A short conveyor belt carries wet mortar, and its idle roller turns on a fixed axle. Design the piece that closes each end of the roller and houses its bearing.

The roller is a tube of 32 mm with a 1.2 mm wall. Taking the tube's end as zero, the belt's edge lies 3 mm further out, and your piece should support it to there. It holds a ball bearing, 12 × 24 × 6 mm, and in front of it a lip seal, 15 × 24 × 5 mm, that faces outward. Behind the bearing the axle is 14 mm thick and must not rub.

The belt loads each end with about 450 N at 56 rpm. Mortar and wash water reach the seal's face all day. Two go in a machine, so 600 are needed each year.

Bearing and seal share one outside diameter, so a single straight bore takes both. I turn the piece from 304 bar and leave its bore 0.5 mm small. Welding would pull a finished seat out of size by some hundredths, and the plug has 0.2 mm of play in the tube. So the bore is finished once both ends are welded in, with the roller chucked true on its outside, which keeps the bearing true to the roller.

The bore is 23.99 mm, a light press for 24 mm. It is 12 mm deep: 6 for the bearing, 5 for the seal, and 1 between them. A 2 mm floor with a 20 mm hole backs the bearing's outer ring and clears the 14 mm axle by 3 mm all round.

Outside, a rim 32 mm in diameter and 3 mm wide continues the tube's surface to the belt's edge. Behind it an 11 mm long plug of 29.4 mm enters the tube's 29.6 mm bore and centres the piece for welding. The wall around the bearing is 2.7 mm, ample for 450 N. A 0.5 mm chamfer at the mouth leads in bearing and seal.

The model, in FreeCAD:

```python
"""Roller end."""

import FreeCAD as App
import Part
from FreeCAD import Vector

THIN_WALL = 1.2
BELT_SEAT = 23.99
SEAT_DEPTH = 12
BELT_ROLLER_D = 32
BELT_HALF = 392
BELT_EDGE = 395


def turned(*profile):
    """Revolves the profile (radius, z)."""
    points = [Vector(x, 0, z) for x, z in profile]
    face = Part.Face(Part.makePolygon(points + points[:1]))
    return face.revolve(Vector(0, 0, 0), Vector(0, 0, 1), 360)


def make_roller_end():
    """Holds a bearing and a seal in the idle roller; its mouth is at z = 0."""
    r, seat, rim, top = BELT_ROLLER_D / 2, BELT_SEAT / 2, BELT_EDGE - BELT_HALF, SEAT_DEPTH + 2
    plug = r - THIN_WALL - 0.1
    return turned((seat + 0.5, 0), (r, 0), (r, rim), (plug, rim), (plug, top - 1), (plug - 1, top), (10, top), (10, SEAT_DEPTH), (seat, SEAT_DEPTH), (seat, 0.5))


result = make_roller_end()
Part.show(result)
```
